A wound motor tooth needs insulation between its steel and a coil on 48 V. This part covers one side of the tooth and must stay put until the coil is wound over it. Datum: x from the motor's axis, y from the tooth's centreline, z from mid-stack.
- Steel: flank at y = 1.35 from x = 18.8 to 23.15, with 0.25 mm corner radii, 8.4 mm tall. The tip's back reaches y = 2.77 with its rounded corner, the yoke's flat face 3.74.
- A plastic cap on each end is 2.7 mm wide and 0.375 high, with 0.2 mm edge radii. A land 1.8 mm wide along its middle rises to 0.5.
- Each cap's flange has a rebate at the tip, 0.125 mm deep and 0.8 high.
- First wire layer: 4.06 mm wide.
- About 100 °C in service, 150 °C for seconds.
- 180,000 a year.

Seven wires need 4.06 mm of the 4.35 mm slot, so each wall can take at most 0.145 mm. Polyester film of 0.125 mm fits; it must be a class F grade, such as PEN, for the 150 °C peaks.

The film forms a channel. One leg covers the tip's back to y = 2.75, the other the yoke to 3.3. Both stand 0.7 mm beyond the steel at each end, so the tip leg laps the cap's flange inside its 0.8 mm rebate and no sheared edge faces the wire.

At top and bottom a cuff, 3.85 mm wide, folds over the cap's rounded edge and hooks the liner on. It ends at y = 0.95, just short of the land, and lies flush with it at 0.5 mm, so the wire crosses a level surface. The notches between cuffs and legs are too fine for a steel-rule die. The blank is therefore laser cut, then bent hot over a mandrel.

The part in OpenSCAD (millimetres):

```openscad
// Slot liner. A channel of film that lines one side of a tooth. Its cuffs hook over both caps; z = 0 is the middle of the stack.

$fn = 96;

SHEET = 0.35;
SHEETS = 24;
STACK = SHEETS * SHEET;
TOOTH_W = 2.7;
TIP_X = 18.8;
YOKE_X = 23.15;
FILM = 0.125;
SLOT_CORNER = 2 * FILM;
LINER_TIP_Y = 2.75;  // where the liner's two legs end
LINER_YOKE_Y = 3.3;
LINER_PROUD = 0.7;
CAP_H = 0.5;
CAP_R = 0.2;
CUFF_Z = CAP_H - FILM - CAP_R;  // where a cuff's bend begins
CUFF_FLAT = 0.2;                // the flat behind the bend

middle = (TIP_X + YOKE_X) / 2;
back = YOKE_X - TIP_X - 2 * SLOT_CORNER;

module rounded_rectangle(width, height, r) {
    offset(r = r)
        square([width - 2 * r, height - 2 * r], center = true);
}

module slot_outline(wall) {
    translate([middle, TOOTH_W + wall])
        rounded_rectangle(YOKE_X - TIP_X - 2 * wall, TOOTH_W, SLOT_CORNER - wall);
}

module channel() {
    linear_extrude(height = STACK + 2 * CUFF_Z, center = true)
        difference() {
            slot_outline(0);
            slot_outline(FILM);
            for (p = [[TIP_X, LINER_TIP_Y], [YOKE_X, LINER_YOKE_Y]])
                translate([p[0] - (YOKE_X - TIP_X) / 2, p[1]])
                    square([YOKE_X - TIP_X, TOOTH_W]);
        }
}

module legs() {
    foot = TOOTH_W / 2 + SLOT_CORNER;
    linear_extrude(height = STACK + 2 * LINER_PROUD, center = true)
        for (p = [[TIP_X, LINER_TIP_Y], [YOKE_X - FILM, LINER_YOKE_Y]])
            translate([p[0], foot])
                square([FILM, p[1] - foot]);
}

module cap_outline(wall) {
    rounded_rectangle(TOOTH_W + 2 * wall, STACK + 2 * (CAP_H - FILM + wall), CAP_R + wall);
}

module cuffs() {
    translate([middle, 0, 0])
        rotate([90, 0, 90])
            linear_extrude(height = back, center = true)
                difference() {
                    cap_outline(FILM);
                    cap_outline(0);
                    translate([-TOOTH_W / 2 - CAP_R - CUFF_FLAT, -STACK])
                        square([TOOTH_W, 2 * STACK]);
                }
}

union() {
    channel();
    legs();
    cuffs();
}
```
